Where each arm of a spraying drone leaves the body, spray must stay out of the electronics. Design the seal between arm and cover.

Take the arm tube's axis as datum. The tube is 40 mm across and level. The cover is a 1.7 mm plastic shell with a notch 46 mm wide, arched round the tube's axis and open at the bottom. Its wall leans inward by 4 degrees; the outer face is 182 mm from the drone's centre at the foot and about 178 mm at the top of the arch. Below lies a flat plate, 27 mm under the axis, which ends at 182 mm. A foam strip on it is squeezed to 1.4 mm by the cover's rim.

The cover is lifted straight off for service and must reseal when put back. The seal sees crop chemicals, sun and daily rinsing, but no load. The yearly need is 8,000.

A moulded rubber boot stays on the tube while the cover comes and goes. EPDM stands up to sun and water-based sprays, and 8,000 a year justify a press mould, which parts at the flange.

The bore is 38 mm, so the boot stretches 5 % over the tube and grips without a clip. On the tube its neck is 47 mm wide in the 46 mm notch, and so is squeezed by 0.5 mm on each side. Since the notch is open below, the neck continues as a square foot, which ends 25.6 mm under the axis, just down to the squeezed foam.

The boot is moulded smaller than this. Rubber keeps its volume, so a neck moulded 47 mm wide would swell on the tube to √(47² + 40² − 38²) = 48.6 mm and be squeezed by 1.3 mm on each side. A foot moulded 25.6 mm deep would sink about 0.8 mm too deep and leave the foam only 0.6 mm. So tight a boot can hold the cover's rim up off its foam. The neck is therefore moulded 45.3 mm wide at the axis, and the middle of the foot ends 24.8 mm under it. The foot's corners lie farther from the tube and move by only about 0.4 mm outward and down, so from the axis down the sides widen to 46.2 mm at the foot's end, and the corners reach 25.2 mm under the axis. Otherwise the corners would hardly be squeezed in the notch, and would end about 0.35 mm above the squeezed foam.

The neck is 9 mm long, from 174 to 183 mm, so it spans the leaning wall from foot to arch. Outside it a 72 mm flange shields the notch's edge from direct spray. The notch's lower corners lie 34.4 mm from the axis, so a 62 mm flange would leave about the lowest 4 mm on each side open to the spray. The flange hangs down past the plate's end, 1 mm clear of it. From there the boot tapers to a thin lip on the tube.

The part in CadQuery (millimetres):

```python
"""Root boot. Its neck fills the cover's notch, with a square foot down to the foam strip.
z runs outward along the tube's axis, from 183 mm off the drone's centre; +x points down."""

import cadquery as cq

ARM_Z = 490  # the arms' axis above the floor
STRETCH = 0.95  # bore of a rubber sleeve over the tube that it grips
CLAMP_H = 54
DECK_Z = ARM_Z - CLAMP_H / 2
FOAM_T = 1.4
BOOT_D = 72  # covers the notch's lower corners
BOOT_NECK = 47  # on the tube; it is moulded narrower
BOOT_NECK_L = 9
INNER_D = 40


def in_mould(x, y):
    """Where a point of the fitted boot lies before the boot is stretched; rubber keeps its volume."""
    scale = (1 - (1 - STRETCH ** 2) * (INNER_D / 2) ** 2 / (x ** 2 + y ** 2)) ** 0.5
    return scale * x, scale * y


boot = (
    cq.Workplane("XZ")
    .polyline([(STRETCH * INNER_D / 2, 0), (BOOT_D / 2, 0), (BOOT_D / 2, 3), (BOOT_NECK / 2 + 1, 5), (INNER_D / 2 + 1.5, 11), (STRETCH * INNER_D / 2, 11)])
    .close()
    .revolve(360, (0, 0, 0), (0, 1, 0))
    .edges("%CIRCLE")
    .filter(lambda e: e.radius() > BOOT_NECK / 2 + 0.5 and e.Center().z > 1)
    .fillet(2)
)

half, foot = BOOT_NECK / 2, ARM_Z - DECK_Z - FOAM_T  # on the tube
neck = (
    cq.Workplane("XY")
    .circle(STRETCH * INNER_D / 2)
    .moveTo(*in_mould(0, -half))
    .lineTo(*in_mould(foot, -half))
    .lineTo(*in_mould(foot, 0))
    .lineTo(*in_mould(foot, half))
    .lineTo(*in_mould(0, half))
    .threePointArc(in_mould(-half, 0), in_mould(0, -half))
    .close()
    .extrude(-BOOT_NECK_L)
    .edges("|Z")
    .edges(">X")
    .fillet(0.5)
)

result = boot.union(neck)
```
